Lower half of a drone's removable battery, which also forms the craft's belly. Datum: y aft from the craft's middle, z up from the floor, in mm.

- Bay: deck underside z = 14.5; front wall from y = −13.4 at z = 2.6 to −11.7 at the top. The module rises in, then slides 3.5 forward by hand. Body sides are 13 from centre in front, 12 aft.
- Cell 20 x 42 x 9, plus a 2.5 long protection board behind; two 1.3 leads run aft, 6.2 either side of the middle.
- Charge board, 18 wide, underside z = 10, y = 35.8 to 47, with a 9.2 wide tab and socket mouth at y = 47.7.
- A 0.95 lid is welded on at z = 13.4.
- Lock screw M1.6 x 6, threaded for 2.5, waist 1.1, head 2.8, must stay captive. Its insert starts at z = 7.7, y = −15.6, in a recess 5.8 wide at its mouth and 5.6 at its top.
- The craft's tail stands on this part: 22 N near y = 41.
- 200,000 a year.

A tray that opens upward needs no slides, and ABS welds well to a lid of the same plastic. The outer walls are 0.95 mm.

A front wall and a bulkhead box in the cell, with short ribs at its sides and about 0.35 mm of play. The bulkhead is notched for the two leads. Behind it, ledges carry the charge board, and a notch in the tail takes its tab and socket.

The lock screw sits in a tab ahead of the front wall. Its hole narrows to 1.35 mm over 0.9 mm: wider than the waist, narrower than the thread. The screw is turned through once and can't fall out again. A pocket above takes the thread while the module slides.

For the hand there is a ribbed thumb grip underneath and a shallow scallop in each side. An 11 mm wide heel reaches the floor at y = 41 and takes the tail's 22 N.

CAD program (CadQuery, mm):

```python
"""Battery case."""

import cadquery as cq
from math import hypot, radians, tan

SIDES = (1, -1)
WALL = 0.9
DRAFT = 1.0
WALL_DRAFT = 0.55
RIB_DRAFT = 0.7
SLOPE = tan(radians(DRAFT))
SPLIT = 26.5
BELLY = [
    (-54, 13.0, 22.6, 7.5, 2.4, 0.55),
    (-48.5, 13.15, 20.7, 8.4, 4.9, 0.55),
    (-37, 13.5, 17.6, 9.6, 7.0, 0.3),
    (-30.5, 13.7, 12.3, 10.0, 7.0, 0.3),
    (-19.5, 13.6, 3.4, 9.8, 6.0, 0.5),
    (-13, 13.5, 2.6, 9.4, 3.7, 1),
    (27.5, 12.8, 2.6, 8.7, 3.7, 1),
    (54, 11.7, 2.6, 7.6, 3.7, 1),
]
BELLY_LEAN = 0.02
TAIL_BOTTOM = [(0, 42.5), (7, 46.6), (14, 48.4), (21, 49.4), (28, 50.0)]
TAIL_HALF, TAIL_ROUND = 14.5, 4.0
SCOOP_Y, SCOOP_R, SCOOP_Z, SCOOP_LEAN = -36.0, 13.4, 12.2, 12
FIT = 0.1
BAY_FRONT, BAY_SLANT, BAY_TOP, KEEL = -13.4, 1.7, 14.5, BELLY[-1][2]
PACK_WALL = 0.95
PACK_GAP = 0.15
PACK_TOP, PACK_FRONT = BAY_TOP - PACK_GAP, BAY_FRONT + BAY_SLANT + 2 * PACK_GAP
LID_Z = PACK_TOP - PACK_WALL
GRIP_Y, GRIP_W, GRIP_L, GRIP_H, GRIP_GROOVE, GRIP_SLOT, GRIP_PITCH = -6.0, 9.2, 10.4, 0.4, 0.6, 1.3, 2.2
SCALLOP_Y, SCALLOP_R, SCALLOP_X = 31.0, 20.0, 11.65  # finger grips: place, radius, and half width at their deepest
HEEL_Y, HEEL_W, HEEL_T = 41.0, 11.0, 1.2
LOCK_Y, LOCK_TAB_D, LOCK_SEAT_Z, LOCK_TAB_TOP = -15.6, 5.4, 4.2, 7.7
LOCK_D = 1.6
LOCK_L = 6.0
LOCK_THREAD = 2.5
LOCK_HEAD_D = 2.8
LOCK_KEEP_D = 1.35
CELL_W = 20.0
CELL_L = 42.0
CELL_H = 9.0
GUARD_L = 2.5
CELL_Z, CELL_PLAY = KEEL + PACK_WALL, 0.35
CELL_Y = PACK_FRONT + WALL + CELL_PLAY + CELL_L / 2
CELL_END = CELL_Y + CELL_L / 2 + GUARD_L
BULKHEAD_Y = CELL_END + CELL_PLAY
CHARGE_Z, CHARGE_HALF = 10.0, 9.0
USB_MOUTH_Y = 47.7
USB_TAB_W = 9.2
CELL_LEAD_AT, CELL_LEAD_D = (6.2, 38.3), 1.3


def tail_end(inset=0.0):
    """All that lies behind the rounded tail, below the split."""
    wires = []
    for z, y in TAIL_BOTTOM:
        y -= inset * 1.1
        wires.append(
            cq.Workplane("XY", origin=(0, 0, z))
            .moveTo(-TAIL_HALF, y - TAIL_ROUND)
            .bezier(
                [
                    (-0.7 * TAIL_HALF, y + TAIL_ROUND / 3),
                    (0.7 * TAIL_HALF, y + TAIL_ROUND / 3),
                    (TAIL_HALF, y - TAIL_ROUND),
                ],
                includeCurrent=True,
            )
            .lineTo(TAIL_HALF, 60)
            .lineTo(-TAIL_HALF, 60)
            .close()
            .val()
        )
    return cq.Workplane(obj=cq.Solid.makeLoft(wires))


def belly(inset=0.0):
    """The body below the split: chin, ramp with the camera's scoop, and the cell's trough."""
    wires = []
    for k, (y, half, keel, flat, corner, full) in enumerate(BELLY):
        near = BELLY[max(k - 1, 0):k + 2]
        steep = max(hypot(1, (b[2] - a[2]) / (b[0] - a[0])) for a, b in zip(near, near[1:]))
        low = (flat - 0.3 * inset * (1 - full), keel + inset * steep)
        shoulder_z = keel + corner + inset * (steep - full)
        shoulder = (half - inset - BELLY_LEAN * (SPLIT - shoulder_z), shoulder_z)
        pull = 0.5 + full / 2
        knee = (low[0] + pull * (shoulder[0] - low[0]), shoulder_z + pull * (low[1] - shoulder_z))
        wires.append(
            cq.Workplane("XZ", origin=(0, y, 0))
            .moveTo(half - inset, SPLIT)
            .lineTo(*shoulder)
            .bezier([knee, low], includeCurrent=True)
            .lineTo(-low[0], low[1])
            .bezier([(-x, z) for x, z in (knee, shoulder)], includeCurrent=True)
            .lineTo(inset - half, SPLIT)
            .close()
            .val()
        )
    scoop = cq.Solid.makeCone(
        SCOOP_R + inset + SCOOP_Z * tan(radians(SCOOP_LEAN)),
        SCOOP_R + inset * (1 - tan(radians(SCOOP_LEAN))),
        SCOOP_Z + inset,
        cq.Vector(0, SCOOP_Y, 0),
    )
    return cq.Workplane(obj=cq.Solid.makeLoft(wires, True)).cut(tail_end(inset)).cut(scoop)


def taper(d, height):
    """Radii at the narrow and the wide end of a drafted pin or boss."""
    return d / 2, d / 2 + height * SLOPE


def drafted(points, width, length, z, height, draft):
    """Blocks of the given size at z, widening toward their other end (below z if the height is negative)."""
    wider = 2 * abs(height) * tan(radians(draft))
    block = (
        cq.Workplane("XY", origin=(0, 0, z))
        .rect(width, length)
        .workplane(offset=height)
        .rect(width + wider, length + wider)
        .loft(ruled=True)
        .val()
    )
    return cq.Workplane("XY").pushPoints(points).eachpoint(lambda loc: block.moved(loc))


def bay(grow=0.0):
    """The battery module's bay, open toward the tail, with the recess for its screw tab."""
    slant = BAY_SLANT / (BAY_TOP - KEEL)
    top = BAY_TOP + grow

    def front(z):
        return BAY_FRONT - grow + slant * (z - KEEL)

    tab_w = LOCK_TAB_D + 2 * (grow + PACK_GAP) + 0.2
    tab = (
        cq.Workplane("XY", origin=(0, LOCK_Y + 2, -1))
        .slot2D(4 + tab_w, tab_w, 90)
        .extrude(LOCK_TAB_TOP + 1 + max(grow, 0), taper=DRAFT)
    )
    return (
        cq.Workplane("YZ")
        .polyline([(front(-1), -1), (60, -1), (60, top), (front(top), top)])
        .close()
        .extrude(16, both=True)
        .union(tab)
    )


def pack_body(inset=0.0):
    """The belly with the module's two finger grips."""
    body = belly(inset)
    high = BAY_TOP + 2
    scallop = cq.Solid.makeCone(SCALLOP_R + inset + BELLY_LEAN * high, SCALLOP_R + inset, high)
    for s in SIDES:
        place = cq.Location(cq.Vector(s * (SCALLOP_X + SCALLOP_R), SCALLOP_Y, 0), cq.Vector(0, 0, 1), 90)
        body = body.cut(scallop.moved(place))
    return body


def make_fittings():
    """Walls, ribs, ledges and screw tab inside the case."""
    # the lid lies on their tops
    # front wall, bulkhead behind the cell, and ribs that centre the cell and the board
    walls = drafted(
        [(0, PACK_FRONT + WALL / 2), (0, BULKHEAD_Y + WALL / 2)],
        30, WALL, LID_Z, KEEL - LID_Z, WALL_DRAFT,
    )
    ribs = drafted(
        [(s * (CELL_W / 2 + CELL_PLAY + 2.1), CELL_Y + t * CELL_L / 3.5) for s in SIDES for t in (-1, 0, 1)]
        + [(s * (CHARGE_HALF + 2 * FIT + 2), CELL_LEAD_AT[1] + 4) for s in SIDES],
        4, WALL, LID_Z, KEEL - LID_Z, WALL_DRAFT,
    )
    # ledges under the board
    ledges = drafted(
        [(s * (CHARGE_HALF - 0.7), BULKHEAD_Y + WALL / 2 + 13 / 2) for s in SIDES],
        WALL, 13, CHARGE_Z, KEEL - CHARGE_Z, WALL_DRAFT,
    )
    # notches for the cell's leads
    notches = drafted(
        [(s * CELL_LEAD_AT[0], BULKHEAD_Y) for s in SIDES],
        CELL_LEAD_D + 0.5, 4, CELL_Z + 1.3, CELL_H, DRAFT,
    )
    # screw tab, tied to the front wall
    narrow, wide = taper(LOCK_TAB_D - 0.4, LOCK_TAB_TOP - KEEL)
    tab = cq.Solid.makeCone(wide, narrow, LOCK_TAB_TOP - KEEL, cq.Vector(0, LOCK_Y, KEEL))
    tie_l = PACK_FRONT + WALL / 2 - LOCK_Y
    tie = drafted([(0, LOCK_Y + tie_l / 2)], 1.5, tie_l, LOCK_TAB_TOP - 0.5, KEEL - LOCK_TAB_TOP, RIB_DRAFT)
    return (
        cq.Workplane("XY")
        .union(walls)
        .union(ribs)
        .union(ledges)
        .cut(notches)
        .union(tab)
        .union(tie)
        .intersect(pack_body(PACK_WALL / 2))
    )


def make_battery_case():
    case = pack_body().cut(pack_body(PACK_WALL)).union(make_fittings()).intersect(bay(-PACK_GAP))

    # The opening for the charging socket and its tab in the module's tail; a tongue of the lid closes it from above
    case = case.cut(drafted([(0, USB_MOUTH_Y)], USB_TAB_W + 4 * FIT, 4, CHARGE_Z - 2 * FIT, 5, DRAFT))

    # Lock screw: counterbore, a narrow hole that keeps it, and a pocket into which its thread drops
    seat = cq.Workplane("XY", origin=(0, LOCK_Y, LOCK_SEAT_Z))
    tab_top = cq.Workplane("XY", origin=(0, LOCK_Y, LOCK_TAB_TOP))
    case = (
        case.cut(seat.circle(LOCK_HEAD_D / 2 + 2 * FIT).extrude(-4))
        .cut(tab_top.circle(LOCK_KEEP_D / 2).extrude(-LOCK_L, combine=False))
        .cut(
            cq.Workplane("XY", origin=(0, LOCK_Y, LOCK_TAB_TOP))
            .circle(LOCK_D / 2 + 2 * FIT)
            .extrude(-(LOCK_THREAD + FIT))
        )
    )

    # Ribbed thumb grip: a groove on three sides, a ramp in front, three slots
    groove = (
        cq.Workplane("XY", origin=(0, GRIP_Y + 1, KEEL))
        .rect(GRIP_W + 2 * GRIP_GROOVE, GRIP_L + 2 * GRIP_GROOVE - 2)
        .extrude(GRIP_H / 2)
        .edges("|Z")
        .fillet(1.2)
    )
    front, back = GRIP_Y - GRIP_L / 2, GRIP_Y + GRIP_L / 2
    grip = (
        cq.Workplane("YZ")
        .polyline([
            (front, KEEL + GRIP_H),
            (front, KEEL),
            (front + 2, KEEL - GRIP_H),
            (back, KEEL - GRIP_H),
            (back, KEEL + GRIP_H),
        ])
        .close()
        .extrude(GRIP_W / 2, both=True)
    )
    slots = (
        cq.Workplane("XY", origin=(0, GRIP_Y + 1.3, KEEL))
        .rarray(1, GRIP_PITCH, 1, 3)
        .rect(GRIP_W - 1.8, GRIP_SLOT)
        .extrude(-GRIP_H)
        .edges("|Z")
        .fillet(0.4)
    )
    case = case.cut(groove).union(grip).cut(slots)

    # Heel, on which the tail stands
    heel_h = KEEL + 0.2
    spread = heel_h * tan(radians(2))
    foot = cq.Sketch().rect(HEEL_W, HEEL_T).vertices().fillet(0.4)
    root = cq.Sketch().rect(HEEL_W + 2 * spread, HEEL_T + 2 * spread).vertices().fillet(0.4 + spread)
    heel = (
        cq.Workplane("XY", origin=(0, HEEL_Y, 0))
        .placeSketch(foot, root.moved(cq.Location(cq.Vector(0, 0, heel_h))))
        .loft()
    )
    return case.union(heel)


result = make_battery_case()
```
